The crank grip of a toy sewing machine spins on a plastic post of the handwheel, and this pin keeps it there even when a child pulls the grip outward with 20 N. The post is ABS, 7.4 mm across at its end, and may be bored up to 17 mm deep; measured from that end, the grip pushed fully home has a 4.6 mm bore up to 4.9 mm out, then a recess 6 mm across and 1.8 mm deep that opens to the outside. The grip must turn freely, nothing sharp may show, and 50,000 pins are needed a year.

Moulding the pin in ABS, like the post, lets one cement bond both and needs no metal part.

The shank is 15 mm long and tapers from 3.5 to 3.2 mm, which frees it from the mould and guides it into the post. Its bonded surface is π × 3.35 × 15 = 158 mm², so a 20 N pull shears the cement with only 0.13 MPa.

A shoulder where the shank widens to 4.2 mm stops on the post's end. That fixes the depth, so the assembler cannot pinch the grip. The neck beyond it is 5.5 mm long against 4.9 mm of grip, which leaves 0.6 mm of end play, and at most 4.3 mm thick in the 4.6 mm bore.

The head, 5.6 mm across and 1.8 mm high, sits in the grip's recess with a rounded edge outward. It bears on a ring of about 8 mm²: 2.5 MPa at 20 N.

CAD program (CadQuery, mm):

```python
"""Grip pin."""

import cadquery as cq

POST_L = 17.5
PIN_D = (3.5, 3.2)
PIN_L = 15
GRIP_X = 2
GRIP_L = 22.5
PIN_HEAD_D = 5.6

PIN_NECK = GRIP_X + GRIP_L - POST_L - 1.5

head = PIN_HEAD_D / 2

result = (
    cq.Workplane("XZ")
    .polyline([
        (0, -PIN_L),
        (PIN_D[1] / 2, -PIN_L),
        (PIN_D[0] / 2, 0),
        (2.1, 0),
        (2.15, PIN_NECK),
        (head, PIN_NECK),
        (head, PIN_NECK + 1.8),
        (0, PIN_NECK + 1.8),
    ])
    .close()
    .revolve(360, (0, 0, 0), (0, 1, 0))
    .edges("<Z").fillet(0.4)
    .edges(">Z").fillet(0.6)
)
```
